- Job: keep dust and wiping water out of a robot joint, between its metal housing and a thin plastic cap (IP54).
- The housing's end is a tube, 151 mm outside and 144 mm inside, cut off by a plane that leans 17° from square.
- The cap follows that outline. Its screws pull it down on fixed stops, which leave 2 mm between cap and rim all round.
- Only three screws hold the cap, so the seal must not push hard.
- The joint is opened for service now and then.
- 80 a year.

The leaning cut turns the round rim into an ellipse: 151 mm across and 151 / cos 17° = 157.9 mm long. The inner edge follows in the same way from 144 mm, so the seal covers the whole rim and nothing hangs into the joint.

A solid rubber ring would need a high force to close, and would bow the cap between its three screws. Closed-cell foam gives way easily and doesn't soak up water. I take it 3 mm thick; the 2 mm gap squeezes it by a third, which also takes up small errors of the printed cap.

The part is flat and has one thickness, so it is laser-cut from sheet without a tool.

The part in build123d (millimetres):

```python
"""Large gasket."""

from math import cos, radians
from build123d import *

SEAM = 1  # running gap between a housing and the next port
RIM_WALL = 3.5
GASKET_T = 3
BAND = 1.5
PILOT = 1.5
BRAKE_STROKE = 2.5
BRAKE_GAP = 0.3
BRAKE_SLEEVE = 6
STAR_T = 2
CLUTCH_RING = 2
HEAD_T = 2.5
BOARD_T = 1.6
PLATE_T = 4
BOARD_POST = 12
PLATE_POST = 10


class Joint:
    """The sizes of one joint module. Z runs from the output to the cap, X out of the side port."""

    def __init__(self, **sizes):
        self.__dict__.update(sizes)
        self.r = self.barrel / 2
        self.neck = self.barrel - 3
        self.groove = self.neck - 2 * BAND
        self.shoulder = -self.out - SEAM
        self.spigot_end = self.shoulder - self.band + 1
        self.face = -self.out + 2.5  # of the circular spline
        self.seat = self.face + self.spline_t + self.ring_t + self.brim_t
        self.partition = self.seat + 1 + self.seal[2]
        self.floor = self.seat + self.thread + 5
        self.stack = self.partition + 2 + self.winding
        self.can = self.stack + self.stack_l + self.winding + 2
        self.can_r = self.stator / 2 + 4
        self.race = self.can - PILOT + self.bearing[2]  # top of the rear bearing
        self.clutch = self.race + CLUTCH_RING + self.disc_fitted  # where the two disc springs meet
        self.star = self.clutch + self.disc_fitted
        self.top = self.star - BRAKE_STROKE - BRAKE_GAP  # of the rear flange
        self.motor_ring = self.star + STAR_T + self.clip[1]
        self.board = self.top + BOARD_POST
        self.output_ring = self.board + BOARD_T + HEAD_T + 0.5
        self.plate = self.board + BOARD_T + PLATE_POST
        self.cap_seat = self.plate + PLATE_T + self.cap_post
        self.pin_r = self.star_r + BRAKE_SLEEVE / 2 + 0.5
        self.ring_r = self.star_r - 6


LARGE = Joint(name="Large", barrel=151, out=83, side=92, blend=14, band=14, spigot=136, pocket=112, seam_screws=12, screw=5, seam_l=12,
              rim=56, slant=17, crown=87, cap_round=12, cap_post=20,
              reducer=142, ring_pcd=132, spline=110, spline_pcd=100, teeth=82, spline_t=15, ring_t=23.5, brim_t=3.5, ring_l=35, output_l=30, thread=11, web=7,
              stator=98, stack_l=28, winding=6, air=74, rotor=51, bearing=(30, 42, 7), seal=(32, 45, 7), bore=22, tube=17, tube_body=20, tube_bore=14, steady=23, bundle=6.5,
              post_r=58, board_r=66, plug_r=50, motor_plug=(53, 30), torque=4, amps=16, star_r=32, star_hub=17, disc=(50, 25.4, 1.25), disc_fitted=2.15, clip=(25, 1.2, 23.9, 4.4))
j = LARGE

stretch = 1 / cos(radians(j.slant))
with BuildPart() as gasket:
    with BuildSketch():
        Ellipse(j.r * stretch, j.r)
        Ellipse((j.r - RIM_WALL) * stretch, j.r - RIM_WALL, mode=Mode.SUBTRACT)
    extrude(amount=GASKET_T)

result = gasket.part
```
